A small six-wheeled robot carries each front wheel on a fixed, non-turning axle, and this part holds that axle above the frame's front beam. The beam is 6061 aluminium tube with a flat top 50 mm wide; the axle runs lengthwise along the beam, its centre 18 mm above the top and midway across the width. The axle is 15.96 mm in diameter with an upward flat 6.5 mm above its centre, and a cap 35 mm along the axle, 44 mm across and 10 mm thick presses on the flat with four M6 x 20 screws, spaced 18 mm along and 28 mm across. The worst blow is 1.8 kN upward at the tyre, 69.5 mm outboard of the cap's middle, and the motor adds 12 N m about the axle. A hundred are needed a year, for outdoor use.

The axle has to sit firmly on a welded beam and still slide out sideways for a wheel change, for the wheel arch leaves the tyre only 6 mm to rise, so I make an open block under the cap. It is sawn from 6061 flat bar, which welds to the beam. At 44 mm across it leaves 3 mm of beam on each side for the weld.

The seat is half-round, 16 mm, and opens upward at full width. Its top stops 5.5 mm above the axle's centre, 1 mm short of the flat, so the cap bears on the axle and never on the block. The flat then takes the motor's torque.

The M6 threads run 12.5 mm deep. The screws reach 9 mm into them, one and a half diameters, which suits aluminium. Welding pulls the beam out of line, so both seats are reamed together afterwards, and only then milled open and tapped.

The part in FreeCAD (millimetres):

```python
"""Axle seat. The origin lies on the axle's centre line, 18 mm above the beam's top; x runs along the axle and z is up."""

import FreeCAD as App
import Part
from FreeCAD import Vector

WHEEL_D = 200
AXLE_Z = WHEEL_D / 2
SIDES = (1, -1)  # left, right
FLOOR_Z = 62
BEAM_H = 20
PITCH = {3: 0.5, 4: 0.7, 5: 0.8, 6: 1}
CLAMP_W = 35
CLAMP_L = 44
CLAMP_PITCH = (18, 28)
CLAMP_TOP = 5.5
CLAMP_TAP, CLAMP_DRILL = 12.5, 15
AXLE_D = 16


def grid(pitches, centre=(0, 0)):
    """The four corners of a rectangular hole pattern."""
    return [(centre[0] + s * pitches[0] / 2, centre[1] + e * pitches[1] / 2) for s in SIDES for e in SIDES]


def bores(shape, places, d, depth):
    """Holes along z, from each place down."""
    return shape.cut([Part.makeCylinder(d / 2, depth, Vector(x, y, z - depth)) for x, y, z in places])


def blind_taps(shape, places, d, tap, drill):
    """Tapped holes from each place down, with the core hole below the thread."""
    shape = bores(shape, places, d, tap)
    return bores(shape, places, d - PITCH[d], drill)


SEAT_BELOW = AXLE_Z - FLOOR_Z - BEAM_H

# Cross-section with the half-round seat, drawn at one end of the axle seat
x0 = -CLAMP_W / 2
r = AXLE_D / 2
outline = Part.makePolygon([
    Vector(x0, r, 0),
    Vector(x0, r, CLAMP_TOP),
    Vector(x0, CLAMP_L / 2, CLAMP_TOP),
    Vector(x0, CLAMP_L / 2, -SEAT_BELOW),
    Vector(x0, -CLAMP_L / 2, -SEAT_BELOW),
    Vector(x0, -CLAMP_L / 2, CLAMP_TOP),
    Vector(x0, -r, CLAMP_TOP),
    Vector(x0, -r, 0),
])
groove = Part.Arc(Vector(x0, -r, 0), Vector(x0, 0, -r), Vector(x0, r, 0)).toShape()
profile = Part.Face(Part.Wire(outline.Edges + [groove]))
seat = profile.extrude(Vector(CLAMP_W, 0, 0))

seat = blind_taps(seat, [(*spot, CLAMP_TOP) for spot in grid(CLAMP_PITCH)], 6, CLAMP_TAP, CLAMP_DRILL)

result = seat
Part.show(result)
```
